- Large gear of a robot's swing drive: it takes the motor's pinion down to the input sleeve of a hollow reducer.
- Pinion shaft: parallel, 130 mm from the gear's axis, Ø22 with a key. Step-down wanted: 4.4 to 4.55.
- Sleeve: pilot Ø95.95, 8 mm high, on a flange Ø130 with six M8 threads on Ø114. Leads pass through its bore.
- Room above the flange: Ø230 and 26 mm high, screw heads included.
- Motor: 3,000 rpm, 39 N m at peak, reversing at every cycle. The reducer behind divides play by 34.9; the tool is 2.27 m out.
- Runs in grease. 200 needed a year.

With 130 mm between the shafts, module 2.5 gives 104 teeth in all. I split them 85 to 19, a ratio of 4.47. The two counts share no factor, so each tooth meets every tooth of its mate and wear spreads.

The peak torque here is 39 x 4.47 = 174 N m, or 1,640 N at the 212.5 mm pitch circle. On a face 20 mm wide that bends a tooth to roughly 75 MPa. Reversing load and wear still call for 42CrMo4 with hardened teeth. The blank is turned and drilled, then hobbed, and the bore is ground to 96 mm to run true on the pilot.

Inside the rim the web is 12 mm thick. The M8 heads sit in that recess, level with the rim, and stay within the height. Teeth are thinned by 0.1 mm; with a like pinion that is 0.2 mm of play, about 0.12 mm at the tool.

The part in CadQuery (millimetres):

```python
"""Centre gear."""

import math
import cadquery as cq


def polar(length, angle):
    return (length * math.cos(math.radians(angle)), length * math.sin(math.radians(angle)))


def ring(diameter, count):
    return [polar(diameter / 2, 360 * k / count) for k in range(count)]


LEAD_IN = 0.8
CLEAR = {3: 3.4, 4: 4.5, 5: 5.5, 6: 6.6, 8: 9, 10: 11, 12: 13.5}
J1_SLEEVE = 96
J1_GEAR_SCREWS = ring(114, 6)
MODULE = 2.5
GEAR_TEETH = 85
BACKLASH = 0.1
GEAR_WIDE = 20
GEAR_WEB = 12


def gear_outline(teeth):
    """An involute spur gear of 20 degrees, with a tooth on +x."""
    pitch, pressure = MODULE * teeth / 2, math.radians(20)
    base, tip, root = pitch * math.cos(pressure), pitch + MODULE, pitch - 1.25 * MODULE

    def involute(r):
        a = math.acos(base / r)
        return math.tan(a) - a

    def half(r):
        return math.degrees((math.pi * MODULE - BACKLASH * 2) / (4 * pitch) + involute(pitch) - involute(r))

    middle = (root + tip) / 2 - 0.3
    outline = cq.Workplane("XY").moveTo(*polar(root, -half(root)))
    for k in range(teeth):
        at = 360 * k / teeth
        if k:
            outline = outline.lineTo(*polar(root, at - half(root)))
        outline = (
            outline
            .threePointArc(polar(middle, at - half(middle)), polar(tip, at - half(tip)))
            .lineTo(*polar(tip, at + half(tip)))
            .threePointArc(polar(middle, at + half(middle)), polar(root, at + half(root)))
        )
    return outline.close()


GEAR_R = MODULE * (GEAR_TEETH + 2) / 2
BORE_R = J1_SLEEVE / 2
RIM_R = GEAR_R - 18
GEAR_PROFILE = [
    (BORE_R, LEAD_IN),
    (BORE_R + LEAD_IN, 0),
    (GEAR_R + 1, 0),
    (GEAR_R + 1, GEAR_WIDE),
    (RIM_R + 1, GEAR_WIDE),
    (RIM_R, GEAR_WIDE - 1),
    (RIM_R, GEAR_WEB),
    (BORE_R + 0.5, GEAR_WEB),
    (BORE_R, GEAR_WEB - 0.5),
]

blank = cq.Workplane("XZ").polyline(GEAR_PROFILE).close().revolve(360, (0, 0, 0), (0, 1, 0))
screw_holes = cq.Workplane("XY").pushPoints(J1_GEAR_SCREWS).circle(CLEAR[8] / 2).extrude(GEAR_WIDE)
teeth = gear_outline(GEAR_TEETH).extrude(60, both=True)

result = blank.cut(screw_holes).intersect(teeth)
```
